The hand holds the kettle here, straight off the boil, and lifts up to 100 N.

Use the grip's own centre as datum, x along its length. Two steel straps rise into it, one at each end, 16 mm wide and 2 mm thick. Their inner faces are at x = 55.5 on the centreline and lean 0.6 degrees, closer together lower down. They taper to 9 mm wide at their tops, 6.5 mm above the centreline, and bend away outwards 18 mm below it. An M4 rod, 127 mm long, runs along the centreline through both. Outside each strap sit a 7 mm spring washer and a nut with a 6 mm neck; the nut's wider head begins at x = 64.2.

The straps get hot, and fingers must not touch them. The lid's knob rises to 26.5 mm below the centreline when the lid is taken off. At rest it is 71.5 mm below, and the hand needs 50 mm there. 20,000 a year.

Phenolic suits this: it insulates, stands the heat of the straps and moulds in one piece. The barrel is 28.4 mm thick in the middle, which leaves 57 mm above the knob, and it narrows towards flared ends. Shallow lengthwise grooves give the hand some hold.

A horn at each end hangs down just inside the strap, between finger and steel. It stops 23.5 mm below the centreline, 3 mm clear of the raised knob.

The slots open downwards, so the grip drops onto the straps. With 0.15 mm of play a side they stop it spinning, and their inner walls lean 0.6 degrees to match the strap faces that are clamped to them.

The bore is formed by a pin from each end, so it widens outwards from 4.8 mm. Beyond the strap it steps up to 7.1 mm for washer and neck. The length of 123 mm ends short of the nuts' heads, so they never press on the grip's ends.

The part in FreeCAD (millimetres):

```python
"""Grip."""

from math import degrees, pi, radians, sqrt, tan

import FreeCAD as App
import Part
from FreeCAD import Vector

STRAP_T, STRAP_X = 2, 55.5
STRAP_W = 16
GRIP_L = 123
GRIP_R = 14.2
GRIP_EDGE = 4
END_CROWN = 1
BARREL_X, BARREL_R, WAIST_X, WAIST_R, FLARE_R = 34, 11.1, 44, 10.8, 14.2
GROOVES, GROOVE_R, GROOVE_X = ((35, 0.4), (58, 1)), 2.5, 35  # (angle from level, depth)
HORN_X, HORN_EDGE = 55, 1
HORN_ROWS = [(-8.5, 19, 14), (-12, 12.5, 13), (-15, 9.5, 12), (-19, 7, 11), (-23.5, 4, 10)]  # z, reach, width
SLOT_PLAY, SLOT_GAP, BORE_D, CORE_DRAFT, DRAFT = 0.15, 2.7, 4.8, 0.6, 1
NUT_BORE = 7.1  # in the grip's ends

ORIGIN, X_AXIS, Z_AXIS = Vector(0, 0, 0), Vector(1, 0, 0), Vector(0, 0, 1)


def slope(angle):
    return tan(radians(angle))


def tangent_arc(edge, end):
    """An arc that carries on smoothly from an edge's end to a point."""
    start = edge.valueAt(edge.LastParameter)
    along = edge.tangentAt(edge.LastParameter)
    chord = end - start
    bisector = along + Vector(chord).normalize()
    middle = start + bisector * (chord.dot(chord) / 2 / bisector.dot(chord))
    return Part.Arc(start, middle, end).toShape()


def grip_form():
    """The grip's outside: barrel, flared ends, grooves and horns."""
    barrel = Part.Arc(
        Vector(-BARREL_X, BARREL_R, 0), Vector(0, GRIP_R, 0), Vector(BARREL_X, BARREL_R, 0)
    ).toShape()
    waist = tangent_arc(barrel, Vector(WAIST_X, WAIST_R, 0))
    corner = Vector(GRIP_L / 2 - END_CROWN, FLARE_R, 0)
    tip = Vector(GRIP_L / 2, 0, 0)
    flare = tangent_arc(waist, corner)

    # the rounded edge touches the flare's arc and the end's line
    flare_centre, flare_radius = flare.Curve.Center, flare.Curve.Radius
    down = (tip - corner).normalize()
    inward = Vector(down.y, -down.x, 0)
    offset = corner + inward * GRIP_EDGE - flare_centre
    drop = offset.dot(down)
    travel = sqrt(drop**2 - offset.dot(offset) + (flare_radius + GRIP_EDGE) ** 2) - drop
    centre = corner + inward * GRIP_EDGE + down * travel
    on_flare = flare_centre + (centre - flare_centre) * (flare_radius / (flare_radius + GRIP_EDGE))
    on_end = centre - inward * GRIP_EDGE
    crest = centre + (corner - centre).normalize() * GRIP_EDGE

    side = [
        waist,
        tangent_arc(waist, on_flare),
        Part.Arc(on_flare, crest, on_end).toShape(),
        Part.makeLine(on_end, tip),
    ]
    axis = Part.makeLine(tip, Vector(-GRIP_L / 2, 0, 0))
    outline = Part.Wire([barrel, *side, axis, *[edge.mirror(ORIGIN, X_AXIS) for edge in reversed(side)]])
    form = Part.Face(outline).revolve(ORIGIN, X_AXIS, 360)

    for angle, depth in GROOVES:
        run_out = BARREL_R + GROOVE_R
        start = Vector(-GROOVE_X, run_out, 0)
        path = Part.Arc(
            start, Vector(0, GRIP_R + GROOVE_R - depth, 0), Vector(GROOVE_X, run_out, 0)
        ).toShape()
        along = path.tangentAt(path.FirstParameter)
        circle = Part.Face(Part.Wire([Part.makeCircle(GROOVE_R, start, along)]))
        sweep = degrees(path.LastParameter - path.FirstParameter)
        groove = circle.revolve(path.Curve.Center, path.Curve.Axis, sweep)
        for turn in (angle, -angle, 180 - angle, 180 + angle):
            form = form.cut(groove.rotated(ORIGIN, X_AXIS, turn))

    rows = []
    for z, reach, width in HORN_ROWS:
        middle = Vector(HORN_X + z * slope(DRAFT), 0, z)
        across = Vector(0, width / 2, 0)
        # an ellipse starts on its longer axis
        if reach >= width / 2:
            ellipse = Part.Ellipse(middle + Vector(reach, 0, 0), middle + across, middle)
            arc = ellipse.toShape(pi / 2, 3 * pi / 2)
        else:
            ellipse = Part.Ellipse(middle + across, middle - Vector(reach, 0, 0), middle)
            arc = ellipse.toShape(0, pi)
        rows.append(Part.Wire([arc, Part.makeLine(middle - across, middle + across)]))
    horn = Part.makeLoft(rows, True, False, False, 8)
    bottom = min(horn.Faces, key=lambda face: face.CenterOfMass.z)
    rim = min(bottom.Edges, key=lambda edge: edge.CenterOfMass.x)
    horn = horn.makeFillet(HORN_EDGE, [rim])

    return form.fuse(horn).fuse(horn.rotated(ORIGIN, Z_AXIS, 180))


def grip_slot():
    """The pocket that keys the grip on a strap; its inner wall is the strap's seat."""
    half, lean = STRAP_W / 2 + SLOT_PLAY, GRIP_R * slope(DRAFT)
    taper = GRIP_R * slope(CORE_DRAFT)
    corners = [
        Vector(STRAP_X - taper, -GRIP_R, -GRIP_R),
        Vector(STRAP_X + SLOT_GAP + taper, -GRIP_R, -GRIP_R),
        Vector(STRAP_X + SLOT_GAP - taper, -GRIP_R, GRIP_R),
        Vector(STRAP_X + taper, -GRIP_R, GRIP_R),
    ]
    core = Part.Face(Part.makePolygon(corners + corners[:1])).extrude(Vector(0, 2 * GRIP_R, 0))

    x = STRAP_X - 2 * SLOT_GAP
    right, left = Vector(x, half, 0), Vector(x, -half, 0)
    sides = Part.makePolygon(
        [right, Vector(x, half + lean, -GRIP_R), Vector(x, -half - lean, -GRIP_R), left]
    )
    roof = Part.Arc(left, Vector(x, 0, STRAP_W / 2), right).toShape()
    section = Part.Face(Part.Wire([*sides.Edges, roof]))
    return section.extrude(Vector(4 * SLOT_GAP, 0, 0)).common(core)


def grip_bore(length):
    """One half of the tie rod's bore; beyond the strap it steps up for the spring washer and the nut."""
    cones = []
    for start, diameter in ((0, BORE_D), (STRAP_X + STRAP_T / 2, NUT_BORE)):
        cone = Part.makeCone(
            diameter / 2,
            diameter / 2 + (length - start) * slope(CORE_DRAFT),
            length - start,
            Vector(start, 0, 0),
            X_AXIS,
        )
        cones.append(cone)
    return cones[0].fuse(cones[1])


grip = grip_form()
for hollow in (grip_slot(), grip_bore(GRIP_L / 2 + 1)):
    grip = grip.cut(hollow).cut(hollow.rotated(ORIGIN, Z_AXIS, 180))

result = grip.removeSplitter()
Part.show(result)
```
